A patrol robot carries its video computer and radio in an open-topped box that needs a removable rain cover, 60 a year. The box's wall measures 342 x 168 mm outside, with its four corners cut by 18 mm at 45°. From the middle of its top rim, M4 threads face outward through the ends at x ±171, y ±36, 14 mm below the rim. A 64 mm antenna with an M12 stud stands in the middle on top and must sit flat, above the metal; its nut, 6 mm high, goes on from below. The robot works outdoors all year.

Rain must run off and drip outside the wall, so the lid laps over it like a shoe box: its skirt hangs 28 mm below the rim with 0.4 mm of play along the sides and ends, and 0.8 mm at the cut corners. The screws enter from the sides through 4.5 mm holes, which keeps the top free of leaks apart from the antenna's 12.2 mm hole.

It is 1.52 mm 5052, laser-cut and folded from one eight-sided blank. A bevel of 16 mm runs round the top; it sheds water and stiffens the edge. The flat that remains, about 314 x 140 mm, seats the antenna easily, and 21 mm of space over the rim clears its nut.

The bends can't close the corners between the eight bevels and skirts, so these seams are welded and ground flush.

CAD program (build123d, mm):

```python
"""Box lid. The origin is the middle of the box's floor, on its upper face; the box's top rim lies at z = 199.44."""

import math
from build123d import *

SKIN = 1.52
T3 = 3.04
CLEAR = {3: 3.4, 4: 4.5, 5: 5.5, 6: 6.6, 8: 9, 10: 11}
SIDES = (-1, 1)
X = Vector(1, 0, 0)
FRAME_TOP = 708
SHOULDER_Z = FRAME_TOP + SKIN
BOX_X = 171
BOX_HALF = 84
BOX_CORNER = 18
BOX_LOW = SHOULDER_Z + T3
LID_LOW = 884
LID_BEVEL = 16
LID_TOP = 935
LID_GAP = 0.4
LID_SCREW_Y = 36
LID_SCREW_Z = 898


def tan(degrees):
    return math.tan(math.radians(degrees))


def facing(at, normal, across=None):
    """A place whose z axis points along the normal."""
    return Plane(at, x_dir=across, z_dir=normal).location


def both(points):
    """An outline that is symmetric in x, from its right half."""
    return [*points, *[(-p[0], *p[1:]) for p in reversed(points)]]


def drill(d, places, depth, above=0.0):
    """Holes that run from each place down its -z."""
    with Locations(*[p * Pos(0, 0, above) for p in places]):
        Cylinder(d / 2, depth + above, align=(Align.CENTER, Align.CENTER, Align.MAX), mode=Mode.SUBTRACT)


def folded(t, facets, inside, r=None, relief=0):
    """Sheet t thick, folded from flat facets. The facets are the corners of its outer face, and the metal of the first lies toward
    the point `inside`. Each further facet hangs by its first edge on an earlier one, with an inner bend radius r; other shared edges are open seams.
    Each bend stops `relief` short of its ends."""
    # Seams that are welded shut and ground flush are drawn as they come off the brake
    r = r or t
    rings = [[Vector(p) for p in f] for f in facets]
    normal = lambda ring: sum((a.cross(b) for a, b in zip(ring, ring[1:] + ring[:1])), Vector()).normalized()
    find = lambda ring, a, b: next((k for k in range(len(ring)) if (ring[k] - a).length + (ring[(k + 1) % len(ring)] - b).length < 1e-3), None)
    if normal(rings[0]).dot(Vector(inside) - rings[0][0]) > 0:
        rings[0].reverse()
    hinges = []
    for i, ring in enumerate(rings[1:], 1):
        if any(find(other, ring[0], ring[1]) is not None for other in rings[:i]):
            ring[:] = [ring[1], ring[0], *ring[:1:-1]]
        hinges.append(next((j, k, i) for j in range(i) if (k := find(rings[j], ring[1], ring[0])) is not None))
    normals, flats, bends = [normal(ring) for ring in rings], [], {}
    for i, ring in enumerate(rings):
        edges = [(a, (b - a).normalized(), b) for a, b in zip(ring, ring[1:] + ring[:1])]
        back = [0.0] * len(ring)
        for k, (a, way, b) in enumerate(edges):
            for j in (j for j, other in enumerate(rings) if j != i and find(other, b, a) is not None):
                angle = normals[i].get_angle(normals[j])
                convex = normals[i].cross(normals[j]).dot(way) > 0
                if (i, k, j) in hinges or k == 0 and any(h[0] == j and h[2] == i for h in hinges):
                    back[k], bends[i, j] = (r + t * convex) * tan(angle / 2), (angle, convex)
                    for m, (c, other_way, _) in enumerate(edges):  # what runs on in line with a bend stays clear of it
                        if m != k and other_way.dot(way) > 0.9999 and (c - a).cross(way).length < 1e-3:
                            back[m] = back[k] + t
                else:
                    back[k] = max(back[k], t * convex * tan(angle / 2) + 0.3)
        lines = [(a + normals[i].cross(way) * s, way) for (a, way, _), s in zip(edges, back)]
        ends = []
        for k, ((p, u), (q, v)) in enumerate(zip([lines[-1], *lines], lines)):
            turn = u.cross(v).dot(normals[i])
            meet = p + u * ((q - p).cross(v).dot(normals[i]) / turn) if abs(turn) > 1e-6 else None
            ends.append((meet, meet) if meet is not None else (p + u * (ring[k] - p).dot(u), q))
        flats.append([(ends[k][1], ends[(k + 1) % len(ring)][0]) for k in range(len(ring))])
    solids = []
    for flat, n in zip(flats, normals):
        corners = [p for edge in flat for p in edge]
        corners = [p for p, q in zip(corners, corners[1:] + corners[:1]) if (p - q).length > 1e-6]
        solids.append(Solid.extrude(Face(Wire.make_polygon(corners)), -n * t))
    for j, k, i in hinges:
        (a, b), (d, c), (angle, convex), n = flats[j][k], flats[i][0], bends[j, i], normals[j]
        way = (b - a).normalized()
        a, b = a + way * (max(0, (c - a).dot(way)) + relief), a + way * (min((b - a).length, (d - a).dot(way)) - relief)
        edge = Face(Wire.make_polygon([a, b, b - n * t, a - n * t]))
        solids.append(Solid.revolve(edge, angle, Axis(a - n * (r + t), way) if convex else Axis(a + n * r, -way)))
    return solids[0].fuse(*solids[1:], tol=1e-4).clean()


def octagon(x, y, corner):
    return both([(x - corner, -y), (x, corner - y), (x, y - corner), (x - corner, y)])


lid_screws = [facing((s * (BOX_X + SKIN + LID_GAP), t * LID_SCREW_Y, LID_SCREW_Z - BOX_LOW), X * s) for t in SIDES for s in SIDES]

grow = SKIN + LID_GAP
rim = octagon(BOX_X + grow, BOX_HALF + grow, BOX_CORNER + 0.5)
top = [(*p, LID_TOP - BOX_LOW) for p in octagon(BOX_X + grow - LID_BEVEL, BOX_HALF + grow - LID_BEVEL, BOX_CORNER + 0.5)]
mid, low = [(*p, LID_TOP - LID_BEVEL - BOX_LOW) for p in rim], [(*p, LID_LOW - BOX_LOW) for p in rim]
bands = [[a[k - 1], a[k], b[k], b[k - 1]] for a, b in ((top, mid), (mid, low)) for k in range(8)]
with BuildPart() as lid:
    add(folded(SKIN, [top, *bands], (0, 0, 0), relief=1))
    drill(CLEAR[4], lid_screws, 2)
    drill(12.2, [Pos(0, 0, LID_TOP - BOX_LOW)], 2)

result = lid.part
```
